The backup battery of a robot sits behind a small door plate in the side of the base. We want a seal for that plate, 1,200 a year.

The plate is 3 mm steel, 146 by 110 mm with 8 mm corners. It is held by four M5 screws at 64 and 46 mm either side of its centre, on a milled iron face that is larger than the plate. The opening behind it has the same centre, measures 112 by 80 mm, and also has 8 mm corners. The battery and its board must pass through it.

Outside there is coolant mist with oil in it. The plate comes off at each battery change, and the seal should serve again. The thin plate must not bow between its screws.

Oil in the mist rules out natural rubber, so this is NBR. A flat frame is enough, since both faces are flat, and a steel-rule die cuts outline, window and holes from sheet in one stroke.

The frame follows the plate outside and the opening inside. That leaves bands 17 and 15 mm wide, with nothing hanging into the way of the battery. The four 10 mm holes keep 4 mm of rubber to the outer edge, and the frame is glued to the plate, so they do not tear out when the plate is lifted off.

The sheet is soft closed-cell sponge, 3 mm thick, and is pressed to 2 mm. A solid sheet of 2 mm, pressed by 15 % to 1.7 mm, would ask too much of a 3 mm plate held only at its corners. Solid NBR of 60 Shore A, with a modulus of about 4 MPa, pushes back with at least 0.6 MPa, which is 4 kN over the frame's 6,800 mm². On each long side that is 9 N/mm. Half the plate, taken as a steel beam 55 mm wide and 128 mm between screws, would bow by 1.2 mm under it, four times the 0.3 mm squeeze, and the rubber midway along the long sides would hardly be pressed.

The sponge asks about 0.1 MPa, or 1.5 N/mm on each long side, and the plate bows by 0.2 mm of a 1 mm squeeze. Each hole holds two plain M5 washers of 1 mm, which stop the plate at 2 mm. The washers are glued to each other and to the plate, or they would drop out at each battery change.

The part in build123d (millimetres):

```python
"""Battery gasket."""

from typing import NamedTuple
from build123d import *

LEAD_IN = 0.5
SEAL_LEAD = (1, 2.75)  # 20 degrees, wherever an O-ring or an oil seal goes over an edge: a side, and its length
PITCH = {3: 0.5, 4: 0.7, 5: 0.8, 6: 1, 8: 1.25, 10: 1.5, 12: 1.75, 16: 2, 20: 2.5, 9.728: 0.907, 13.157: 1.337, 16.662: 1.337}
WAYS = {"+X": (1, 0, 0), "-X": (-1, 0, 0), "+Y": (0, 1, 0), "-Y": (0, -1, 0), "+Z": (0, 0, 1), "-Z": (0, 0, -1)}


def point(side, level, spot=(0, 0)):
    """The point at a level along an axis; spot gives the other two coordinates in the order x, y, z."""
    k = "XYZ".index(side[-1])
    return Vector(*spot[:k], level, *spot[k:])


def facing(side, level, spot=(0, 0)):
    """The plane at that point which looks toward side."""
    return Plane(point(side, level, spot), x_dir=(0, 1, 0) if side[1] == "X" else (1, 0, 0), z_dir=WAYS[side])


def at(side, level, spot=(0, 0), turn=0):
    """The place of a round piece whose z points toward side."""
    return facing(side, level, spot).location * Rot(0, 0, turn)


def grid(us, vs):
    return [(u, v) for u in us for v in vs]


def oblong(u0, u1, v0, v1, radius=0):
    return [(u0, v0, radius), (u1, v0, radius), (u1, v1, radius), (u0, v1, radius)]


class Holes(NamedTuple):
    """Like holes in the face that looks toward side. steps: (diameter, depth), from the mouth inward."""

    side: str
    level: float
    spots: list
    steps: list
    kind: str = "drilled"  # or tapped, reamed, bored
    through: bool = True
    seals: tuple = ()  # the steps that take an O-ring or an oil seal

    def corners(self):
        """(diameter, depth) along the wall; a bored seat has a lead-in, and a seal's step a long one."""
        corners, top = [], 0
        for k, (diameter, depth) in enumerate(self.steps):
            wide, long = SEAL_LEAD if k in self.seals else (LEAD_IN, LEAD_IN) if self.kind == "bored" and not top else (0, 0)
            if depth > top:
                mouth = [(diameter + 2 * wide, top)] if wide else []
                corners, top = [*corners, *mouth, (diameter, top + long), (diameter, depth)], depth
        return corners

    def seats(self):
        """Where the heads of their screws bear."""
        sunk = self.steps[0][1] if self.kind == "drilled" and len(self.steps) > 1 else 0
        return [at(self.side, self.level, spot) * Pos(0, 0, -sunk) for spot in self.spots]


def tapped(side, level, spots, screw, depth, through=False):
    """through: True, or the depth at which the tap drill breaks out."""
    core = round(screw - PITCH[screw] + 0.01, 1)
    drilled = depth if through is True else through or depth + 3 * PITCH[screw]
    return Holes(side, level, spots, [(screw, depth), (core, drilled)], "tapped", bool(through))


def outline(corners, plane=Plane.XY):
    """A sketch through corners (u, v) or (u, v, radius)."""
    with BuildSketch(plane) as sketch:
        with BuildLine():
            Polyline(*[corner[:2] for corner in corners], close=True)
        make_face()
        for u, v, radius in (corner for corner in corners if len(corner) > 2 and corner[2]):
            fillet(sketch.vertices().sort_by_distance((u, v, 0))[0], radius)
    return sketch.sketch


class Flat(NamedTuple):
    """A milled face at a level: all within the corners is cleared from there up to height."""

    side: str
    level: float
    corners: list
    height: float


BATTERY_WINDOW, BATTERY_Y = (-290, 112), 134
BATTERY_OPENING = Flat("-Y", BATTERY_Y, oblong(BATTERY_WINDOW[0] - 56, BATTERY_WINDOW[0] + 56, BATTERY_WINDOW[1] - 40, BATTERY_WINDOW[1] + 40, 8), 40)
BATTERY_THREADS = tapped("+Y", BATTERY_Y, [(BATTERY_WINDOW[0] + x, BATTERY_WINDOW[1] + z) for x, z in grid((-64, 64), (-46, 46))], 5, 10)
BATTERY_PLATE = (146, 110, 8)
GASKET_T = 3  # closed-cell NBR sponge, glued to the plate and pressed to 2
STOP_WASHER = 10  # outside of the plain M5 washers, two in each hole, that stop the plate
plate = BATTERY_PLATE
middle = BATTERY_WINDOW
opening = BATTERY_OPENING
threads = BATTERY_THREADS

with BuildPart() as frame:
    with BuildSketch():
        RectangleRounded(*plate)
        add(outline([(u - middle[0], v - middle[1], radius) for u, v, radius in opening.corners]), mode=Mode.SUBTRACT)
        with Locations(*[(u - middle[0], v - middle[1]) for u, v in threads.spots]):
            Circle(STOP_WASHER / 2, mode=Mode.SUBTRACT)
    extrude(amount=GASKET_T)

result = frame.part
```
